A crusher's outlet is set by hand from the rear: a jack screw pushes a heavy block forward, and two draw rods pull it back against its shims. This plate holds the screw's threaded bush and gives the rods' nuts a seat.

- It stands against the rear edges of two level plates, each 31.75 mm thick, whose facing sides are 204 mm apart. Those edges lie 1670 mm behind the frame's front.
- Bush: on the centre line, midway between the two plates. Its body is 82 mm across and passes through; its 100 mm flange bears on the front face.
- Rods: M24, level with the bush and 207 mm to either side, with 44 mm washers on the rear face.
- The jack pushes rearward with 6.7 kN, only while the machine stands.
- To leave thread for the nuts, nothing may lie further back than 1750 mm.
- Outdoors, dusty. 60 a year.

The jack's load is small, so the neighbours set the outline. A height of 224 mm spans the 204 mm gap and laps each plate's edge by 10. That leaves about 22 mm of each edge free for a fillet weld. At 460 mm wide, the plate just supports the whole of both washers, whose outer rims lie 229 mm from the middle.

I use 31.75 mm S235 plate. Across all three holes, 460 − 83 − 2 × 26 = 325 mm remain, and the jack, which pushes the plate away from the edges and so loads it between its two welds, bends that with 6700 × 224 / 4 / (325 × 31.75² / 6) = 7 MPa. The rods' nuts pull harder, but press the plate against the edges. Tightened to 150 N m, a nut pulls with about 150 / (0.2 × 0.024) = 31000 N. Even if only 80 mm of steel beside its hole carries that, the stress is 31000 × 204 / 4 / (80 × 31.75² / 6) = 118 MPa, about half of the 225 MPa at which S235 of this thickness yields. Nothing here asks for a stronger steel.

The outline and the 83 mm hole are flame-cut. The hole leaves the bush 0.5 mm all round, so it can be set square before it is welded. The two 26 mm rod holes are drilled.

CAD program (build123d, mm):

```python
"""Rear plate, laid flat: z = 0 is the front face, which stands against the two plates' edges, and z points rearward. The origin is on the bush's axis."""

from build123d import *

T32 = 31.75
CLEAR = {8: 9, 12: 13.5, 16: 17.5, 20: 22, 24: 26, 42: 48}
DRAW_D = 24
REAR_PLATE = (460, 224)
BUSH_D = 82
DRAW_X = 207
SIDES = (1, -1)
UP = (Align.CENTER, Align.CENTER, Align.MIN)
DOWN = (Align.CENTER, Align.CENTER, Align.MAX)


def drill(places, d, depth):
    with Locations(*places):
        Cylinder(d / 2, depth, align=DOWN, mode=Mode.SUBTRACT)


def plate(length, width, thickness, holes=()):
    """A rectangle about its middle; holes are (x, y, diameter)."""
    with BuildPart() as part:
        Box(length, width, thickness, align=UP)
        for x, y, d in holes:
            drill([(x, y, thickness)], d, thickness)
    return part.part


result = plate(*REAR_PLATE, T32, [(0, 0, BUSH_D + 1)] + [(s * DRAW_X, 0, CLEAR[DRAW_D]) for s in SIDES])
```
